Behind a chiller hangs a short PTFE hose with a steel braid, for draining silicone oil. Its end needs a valve body. The plug that shuts it exists.

- Hose: 8 mm bore. A ferrule 18 mm long is swaged over it; the ferrule's end lip, 2 mm thick, closes to 7.6 mm and must lock on your part.
- Plug: its 45° cone grows from 3 to 7 mm over 2 mm. Counted from the cone's tip, an M10 x 1.5 thread runs from 8 to 18 mm, and the head starts at 21 mm. Oil passes round the 7 mm nose to a cross hole 5 mm from the tip. Two turns must open it.

The oil presses with less than 0.1 bar and can be as cold as -80 °C. People will pull on the hose: allow 200 N. A spanner must hold the body while the plug turns. 150 a year.

Cold oil rules out a rubber seat, so the plug's cone shuts on metal: the sharp edge of a 5 mm bore. Body and seat are one piece of 316, turned from 17 mm hexagon bar, which gives the spanner its flats for free.

The body is 20 mm long. Its M10 x 1.5 thread covers the plug's full 10 mm and stops 5 mm above the seat, where an 8.5 mm chamber lets oil flow round the nose. Two turns lift the cone 3 mm. Around the thread 3.5 mm of wall remains at the flats. Seat and thread are cut in one chucking, so the cone meets the edge squarely.

The hose end is an 18 mm stem, 8.6 mm across, a tight fit in the 8 mm liner. The ferrule's lip locks in the first groove, and three more grooves grip the liner. At a groove the section is 25.7 mm², so a 200 N pull makes 8 MPa.

The model, in OpenSCAD:

```openscad
// Drain valve. Its stem, below z = 0, is swaged into the hose; the plug shuts on the edge of its bore.

$fn = 96;

eps = 0.01;
drain_bore = 5;
stem_d = 8.6;
stem_groove = 0.5;
ferrule_lip = 2;
drain_thread = [10, 1.5];
drain_flats = 17;
drain_body_l = 20;
drain_seat = 3;
drain_tail_l = 18;
drain_thread_z = 10;

bore = drain_bore / 2;
core = (drain_thread[0] - drain_thread[1]) / 2;

module disc(d, zs) {
    translate([0, 0, zs[0]])
        cylinder(d = d, h = zs[1] - zs[0]);
}

module hexagon(flats, zs) {
    translate([0, 0, zs[0]])
        cylinder(d = flats / cos(30), h = zs[1] - zs[0], $fn = 6);
}

// Revolves (radius, z) corners about z.
module turned(profile) {
    rotate_extrude()
        polygon(profile);
}

// The corners of a turned profile that chamfer a hexagon at both ends.
function hex_blank(flats, start, end) =
    let (r = flats / 2 - 0.2, corner = 0.6 * flats, fall = (corner - r) * tan(30))
    [[r, start], [corner, start + fall], [corner, end - fall], [r, end]];

// The corners of a stem for the drain hose, up to z = 0: the ferrule locks in the top groove, and presses the liner into the others.
function hose_tail() =
    let (r = stem_d / 2, root = r - stem_groove)
    [
        [root, -drain_tail_l],
        [r, 2 - drain_tail_l],
        for (start = [-13, -9, -5])
            each [[r, start - 2], [root, start - 2], [root, start], [r, start]],
        [r, -ferrule_lip],
        [root, -ferrule_lip],
        [root, 0]
    ];

difference() {
    intersection() {
        turned(concat(
            [[bore, -drain_tail_l]],
            hose_tail(),
            hex_blank(drain_flats, 0, drain_body_l),
            [
                [core, drain_body_l],
                [core, drain_seat + (core - bore) * tan(20)],
                [bore, drain_seat]
            ]
        ));
        hexagon(drain_flats, [-drain_tail_l - eps, drain_body_l + eps]);
    }
    disc(drain_thread[0], [drain_thread_z - 2, drain_body_l + eps]);
}
```
